Job: cover the encoder on the back of a small gearmotor and hold its circuit board in place. Each robot has six, so we need 1,800 a year.

All heights are from the motor's rear face, all positions from its axis. The can is 40 mm across. Two M3 threads, 6 mm deep, lie 16 mm either side of the axis. The board lies on the face: 38.6 mm round, 1.6 mm thick, with holes over those threads and a tab, 14 mm wide, that reaches out to 27 mm at right angles to them. Its plug hangs from the tab, beside the can.

A disc of 23 mm turns above the board, up to a height of 8.5 mm. The 4 mm motor shaft ends at 11.5 mm. On two of the motors a bracket stands 15 mm behind the face, and screw heads count. Indoors, little heat, curious fingers.

At 1,800 a year a mould pays, and it can form cap, posts and tab cover in one piece. ABS is tough enough for a cover.

The cap is 43 mm across and 12 mm high, with 1.8 mm walls. Its roof starts at 10.2 mm, which leaves 1.7 mm over the disc. The shaft reaches higher than that, so it gets a 5 mm hole in the roof. An M3 button head adds 1.65 mm, which stays inside the 15 mm.

Two hollow posts press the board onto the motor, and the screws pass through them. The rim stops 0.2 mm short of the motor's face, so the posts clamp and the rim does not. They clear the disc by at least 1.2 mm and run into the side wall, which steadies them.

Walls have 1° of draft, and the roof's inside corners a 0.7 mm radius.

The model, in build123d:

```python
"""Encoder housing. A cap whose two posts press the board onto the motor."""

from build123d import *

CLEAR = {2: 2.4, 3: 3.4, 4: 4.5, 5: 5.5, 6: 6.6}  # clearance holes, ISO 273 medium
ROTOR_D = 4
ENCODER_D, ENCODER_H = 43, 12
ENCODER_SCREW_Y = 16
ENCODER_WALL, ENCODER_BOSS_D = 1.8, 7
BOARD_T = 1.6
TAB_W, TAB_R = 14, 27  # the tab that carries the socket
DRAFT, MOULD_R = 1, 0.7  # of moulded pieces; the radius lies in inside corners
UP = (Align.CENTER, Align.CENTER, Align.MIN)


def through(d, *spots):
    """Holes right through the piece being built, along z."""
    with Locations(*spots):
        Hole(d / 2)


ENCODER_SCREWS = [(0, -ENCODER_SCREW_Y), (0, ENCODER_SCREW_Y)]


def encoder_outline(d, width, reach, z=0):
    """A round with a tab toward +x."""
    with BuildSketch(Plane.XY.offset(z)) as outline:
        Circle(d / 2)
        RectangleRounded(reach, width, 1, align=(Align.MIN, Align.CENTER))
        fillet(outline.vertices().filter_by(lambda v: v.X < d / 2), 1)
    return outline.sketch


wall, under = ENCODER_WALL, ENCODER_H - ENCODER_WALL
with BuildPart() as housing:
    extrude(encoder_outline(ENCODER_D, TAB_W + 2 * wall + 1, TAB_R + wall + 0.5, 0.2), ENCODER_H - 0.2, taper=DRAFT)
    chamfer(housing.edges().group_by(Axis.Z)[-1], 0.6)
    extrude(encoder_outline(ENCODER_D - 2 * wall, TAB_W + 1, TAB_R + 0.5, 0.2), under - 0.2, taper=DRAFT, mode=Mode.SUBTRACT)
    fillet(housing.edges().filter_by_position(Axis.Z, under - 0.01, under + 0.01), MOULD_R)
    with Locations(*[(x, y, BOARD_T) for x, y in ENCODER_SCREWS]):
        Cone(ENCODER_BOSS_D / 2 - 0.4, ENCODER_BOSS_D / 2 - 0.2, under - BOARD_T, align=UP)
    with BuildSketch(Plane.XY.offset(BOARD_T + 0.3)):  # the posts run into the wall
        with GridLocations(0, 2 * ENCODER_SCREW_Y + 4, 1, 2):
            Rectangle(ENCODER_BOSS_D - 0.6, 4)
    extrude(amount=under - BOARD_T, taper=-DRAFT)
    with Locations(*[(x, y, BOARD_T) for x, y in ENCODER_SCREWS]):
        Cone(CLEAR[3] / 2 + 0.1, CLEAR[3] / 2, ENCODER_H - BOARD_T, align=UP, mode=Mode.SUBTRACT)
    through(ROTOR_D + 1, (0, 0))

result = housing.part
```
